Sizes are in mm, positions behind the nose tip. The part is the front housing of a self-sealing hose coupling.

**Socket outside:** nose 22 to 10.5; 30° ramp; ridge 24.5 from 12.7 to 14.3; groove for eight 6 mm balls, floor 22.3, centred at 17; land 24.5 from 23 to 29.

**Rear housing:** butts at 49.5. Its M30 x 1 thread runs from 47.5 to 39.5, its 27.85 spigot to 33. An O-ring at 35.5 needs a 27.9 bore. Tightened to 50 N m.

**Piston:** enters from behind. Its 14 head shuts flush; three fins, 18.3 across, stop it on 45° fronts that measure 14.3 across at 5.5.

**Piston seal:** a flexible ring 17.2 x 3.4 that holds a 15 x 1.5 O-ring, centred at 2.9.

**Loads:** 64 bar, 2500 N on the balls, 1035 N from the fins. Solvents, coolant, -15 to 130 °C. 500 a year.

Nothing is welded to this piece and most of it is cut away, so I choose free-cutting 303, turned from bar from both ends.

The mouth is 14.3 mm and opens at 45° into an 18.5 mm passage. The cone stops the fins, and the passage guides them with 0.2 mm of play. Under the ball groove 1.9 mm of wall is left. The 2500 N gives 21 MPa of plain tension there, but local pressing by the balls must be tested.

The seal groove, 17.3 mm and 3.5 wide, sits behind a 1.2 mm lip and squeezes the O-ring by about a quarter. At the rear, a relief ends the thread and a 20° lead-in takes the joint O-ring into its bore unhurt.

The collar is 40 mm, with two milled flats 36 across for tightening. It also has a round groove and a shallow band.

The part in CadQuery (millimetres):

```python
"""Nipple body. z runs forward from the collar's rear face; the nose tip is at 49.5."""

import math

import cadquery as cq

LENGTH = 94
EDGE = 0.3  # broken edges
CHAMFER = 0.5
ROOT_R = 0.5  # at shoulders
GLAND_EDGE, GLAND_R = 0.15, 0.2  # seal grooves to ISO 3601-2
STUB_L = 20
HEX_L = 24.5
THREAD_D = 30
PITCH = 1
RELIEF_W = 2
SPIGOT_L = 16.5
CHAMBER_D = 22
JOINT_BORE = 27.9
BODY_L = LENGTH - STUB_L - HEX_L
COLLAR_D, COLLAR_L = 40, 20
FLATS_AF, FLATS_L = 36, 9.6
COVE_D, COVE_R, COVE_AT = 36.1, 2, 5.1
BAND_D, BAND_AT, BAND_W = 39.2, 11.8, 4.5
LAND_D, LAND_END = 24.5, 26.5
WAIST_D, WAIST_R, NOSE_D, TIP_R = 23, 2, 22, 1
BALL_GROOVE_D, BALL_R, BALL_AT = 22.3, 3, 32.5
RIDGE_AT, RIDGE_END, RIDGE_BEVEL, RAMP = 35.2, 36.8, 15, 30
BODY_THREAD_L, BODY_RELIEF_D, CORE_D = 8.5, 30.4, THREAD_D - PITCH
SOCKET_L, LEAD_IN = SPIGOT_L + 0.3, 20
PASSAGE_D, MOUTH_L, SEAT_ANGLE = 18.5, 5.5, 45  # leaves a wall of 1.9 under the locking balls
GLAND_D, GLAND_W, GLAND_LIP = 17.3, 3.5, 1.2
HEAD_D = 14
HEAD_PLAY = 0.3
MOUTH_D = HEAD_D + HEAD_PLAY
GLAND_AT = BODY_L - GLAND_LIP - GLAND_W
AXIS = (0, 0, 0), (0, 1, 0)  # z, as seen in the XZ workplane


def run(large, small, angle):
    """Length of a cone between two diameters."""
    return (large - small) / 2 / math.tan(math.radians(angle))


def gland(mouth, floor, z, width):
    """Outline of a seal groove, with broken edges and round roots."""
    lip, end = mouth + math.copysign(2 * GLAND_EDGE, floor - mouth), z + width
    return [(mouth, z - GLAND_EDGE), (lip, z), (floor, z, GLAND_R), (floor, end, GLAND_R), (lip, end), (mouth, end + GLAND_EDGE)]


BAND_FLANK = run(COLLAR_D, BAND_D, 45)
COLLAR = [(COLLAR_D - 2 * CHAMFER, 0), (COLLAR_D, CHAMFER)]
BAND = [(COLLAR_D, BAND_AT), (BAND_D, BAND_AT + BAND_FLANK),
        (BAND_D, BAND_AT + BAND_W - BAND_FLANK), (COLLAR_D, BAND_AT + BAND_W)]
MOUTH = [(MOUTH_D + EDGE, BODY_L), (MOUTH_D, BODY_L - EDGE)]
PLUG = [(COLLAR_D, COLLAR_L - CHAMFER), (COLLAR_D - 2 * CHAMFER, COLLAR_L), (LAND_D, COLLAR_L, ROOT_R),
        (LAND_D, RIDGE_END), (NOSE_D, RIDGE_END + run(LAND_D, NOSE_D, RAMP)), (NOSE_D, BODY_L, TIP_R)]
WAIST = [(LAND_D, RIDGE_AT), (WAIST_D, RIDGE_AT - run(LAND_D, WAIST_D, RIDGE_BEVEL)),
         (WAIST_D, LAND_END + run(LAND_D, WAIST_D, 45), WAIST_R), (LAND_D, LAND_END)]
LEAD_AT = BODY_THREAD_L + RELIEF_W
SOCKET = [(CORE_D, LEAD_AT), (JOINT_BORE, LEAD_AT + run(CORE_D, JOINT_BORE, LEAD_IN)), (JOINT_BORE, SOCKET_L, ROOT_R)]
PASSAGE = [(CHAMBER_D, SOCKET_L), (PASSAGE_D, SOCKET_L + run(CHAMBER_D, PASSAGE_D, SEAT_ANGLE)),
           (PASSAGE_D, BODY_L - MOUTH_L - run(PASSAGE_D, MOUTH_D, SEAT_ANGLE)), (MOUTH_D, BODY_L - MOUTH_L)]
VALVE_GLAND = gland(MOUTH_D, GLAND_D, GLAND_AT, GLAND_W)


def section(*corners):
    """Half section of a turned shape about z."""
    points = [(d / 2, z) for d, z, *_ in corners]
    half = cq.Sketch().polygon(points + points[:1])
    for d, z, *radius in corners:
        if radius:
            half = half.vertices(cq.selectors.NearestToPointSelector((d / 2, z, 0))).fillet(radius[0]).reset()
    return cq.Workplane("XZ").placeSketch(half)


def cord(inner, radius, z):
    """Half section of an O-ring or a round groove."""
    return cq.Workplane("XZ").moveTo(inner / 2 + radius, z).circle(radius)


body = (
    section(*COLLAR, *PLUG, *MOUTH, *PASSAGE[::-1], *SOCKET[::-1], (CORE_D, 0)).revolve(360, *AXIS)
    .cut(section(*BAND).revolve(360, *AXIS))
    .cut(cord(COVE_D, COVE_R, COVE_AT).revolve(360, *AXIS))
    .cut(section(*WAIST).revolve(360, *AXIS))
    .cut(cord(BALL_GROOVE_D, BALL_R, BALL_AT).revolve(360, *AXIS))
    .cut(cq.Workplane("XY").circle(THREAD_D / 2).extrude(BODY_THREAD_L))
    .cut(cq.Workplane("XY").workplane(offset=BODY_THREAD_L).circle(BODY_RELIEF_D / 2).extrude(RELIEF_W))
    .cut(section(*VALVE_GLAND).revolve(360, *AXIS))
)
body = body.faces("<Z").edges(cq.selectors.RadiusNthSelector(0)).chamfer(EDGE)
flats = cq.Workplane("XY").circle(COLLAR_D).rect(COLLAR_D + 2, FLATS_AF).extrude(FLATS_L)

result = body.cut(flats)
```
